A camera quadcopter of 146 g stands on two skids. Design one that serves on either side when turned round; we need 200,000 a year.

Datum: the flat faces under the shell on which the skid bears, midway between its two fixing places; x points outboard, y along the craft.

- The floor is 73 mm below.
- Sockets, 2.6 mm across and 5.1 mm deep: x = 0, y = ±23.8 and ±34.2.
- Pilot holes for 1.7 mm tapping screws: x = -4, y = ±29, in bosses 4.4 mm across.
- A camera is slid in between the skids along y. From 30 mm down, stay outboard of x = 1.

In a bad landing one skid takes 7.2 N sideways at the floor. Grass, damp and cold are normal. The craft should stand without tipping, so use what length and spread you can.

A skid must flex sideways and come back, in the cold and the damp, so it is moulded in PA6.

It is a single frame: two legs joined by a runner about 81 mm long over all. The legs splay outward by 7°, which widens the stance and keeps the camera's way free.

Each leg takes half of the 7.2 N. Its section follows the bending: a flat oval about 16 mm wide at the top, narrowing to a 3.4 mm round bar 48 mm down. At 28 mm down the stress is 3.6 x 45 / 6.3 = 26 MPa, and it stays close to that from 18 to 48 mm.

At each leg two pegs of 2.4 mm enter the sockets and carry the side loads. A 2.4 mm thick lug on the inner side takes the screw, which also resists tilting; that joint is to be tested. The lug is forked, so the mould's core forms the screw's way without a slide. One tool makes both sides.

CAD program (build123d, mm):

```python
"""Skid. The right skid, from the face that bears on its sockets; the left one is the same piece turned round."""

from math import cos, radians, tan
from build123d import *

SEAM = 89  # above the floor
DRAFT, RIB_DRAFT = 1, 0.6
PLAY = 0.1  # a side, between mouldings
CLEAR_D = 1.9
SKID_AT, SKID_PEG_PITCH, SKID_PEG_D, SKID_PEG_L = 29, 10.4, 2.5, 4.8
SKID_Z = -16
SKID_SPLAY = 7
LUG_W, LUG_T, LUG_L, LUG_SCREW = 9, 2.4, 6.2, 4  # each leg is screwed on by a forked lug on its inner side
SKID_D, SKID_HALF, SKID_BEND = 3.4, 39, 7
SKID_LEG = [(-2, SKID_AT, 8.4, 1.6), (8, 30.5, 5.6, 1.6), (18, 35, 3.3, 1.8), (28, 38.2, 2.1, 1.95), (38, SKID_HALF, 1.75, 1.9),
            (48, SKID_HALF, SKID_D / 2, SKID_D / 2)]  # drop, middle, half width, half thickness
ABOVE = (Align.CENTER, Align.CENTER, Align.MIN)


def both_sides(x, y):
    return [(-x, y), (x, y)]


def corners(x, y):
    return both_sides(x, y) + both_sides(x, -y)


SKID_SOCKETS = [p for side in (-1, 1) for p in corners(SKID_AT, SKID_AT + side * SKID_PEG_PITCH / 2)]


def posts(points, d, tip, root, draft=DRAFT, mode=Mode.ADD, plane=Plane.XY):
    """Round bosses or holes of diameter d at the height tip, which widen toward root by their draft."""
    height = abs(tip - root)
    radii = (d / 2 + height * tan(radians(draft)), d / 2)
    with Locations(*[plane.location * Pos(x, y, min(tip, root)) for x, y in points]):
        if draft:
            Cone(*(radii if root < tip else radii[::-1]), height, align=ABOVE, mode=mode)
        else:
            Cylinder(d / 2, height, align=ABOVE, mode=mode)


radius, straight = SKID_D / 2, SKID_LEG[-1][0]
drop = (SEAM + SKID_Z - radius) / cos(radians(SKID_SPLAY))
with BuildPart() as frame:
    for down, middle, half_width, half_thickness in SKID_LEG:
        with BuildSketch(Plane.XY.offset(-down)):
            with Locations((0, middle)):
                Ellipse(half_width, half_thickness, rotation=90)
    loft()
    with BuildLine(Plane.YZ) as path:
        FilletPolyline((SKID_HALF, -straight), (SKID_HALF, -drop), (0, -drop), radius=SKID_BEND)
    with BuildSketch(Plane.XY.offset(-straight)):
        with Locations((0, SKID_HALF)):
            Circle(radius)
    sweep(path=path.wire())
    mirror(about=Plane.XZ)
with BuildPart() as lugs:
    with BuildSketch():
        for y in (-SKID_AT, SKID_AT):
            with Locations((0, y)):
                Trapezoid(LUG_W, LUG_L, 82, rotation=90, align=(Align.CENTER, Align.MIN))
            SlotCenterPoint((-LUG_L, y), (-LUG_SCREW, y), CLEAR_D, mode=Mode.SUBTRACT)
    extrude(amount=LUG_T, dir=(0, 0, -1))
    with BuildSketch(Plane.YZ):
        Rectangle(2 * SKID_HALF, LUG_T, align=(Align.CENTER, Align.MAX))
    extrude(amount=LUG_L, dir=(-1, 0, 0), taper=RIB_DRAFT, mode=Mode.INTERSECT)
with BuildPart() as skid:
    add(frame.part, rotation=(0, -SKID_SPLAY, 0))
    split(bisect_by=Plane.XY, keep=Keep.BOTTOM)
    posts([(0, y) for x, y in SKID_SOCKETS if x > 0], SKID_PEG_D - PLAY, SKID_PEG_L, 0)
    chamfer(skid.edges().group_by(Axis.Z)[-1], 0.4)
    add(lugs.part)

result = skid.part
```
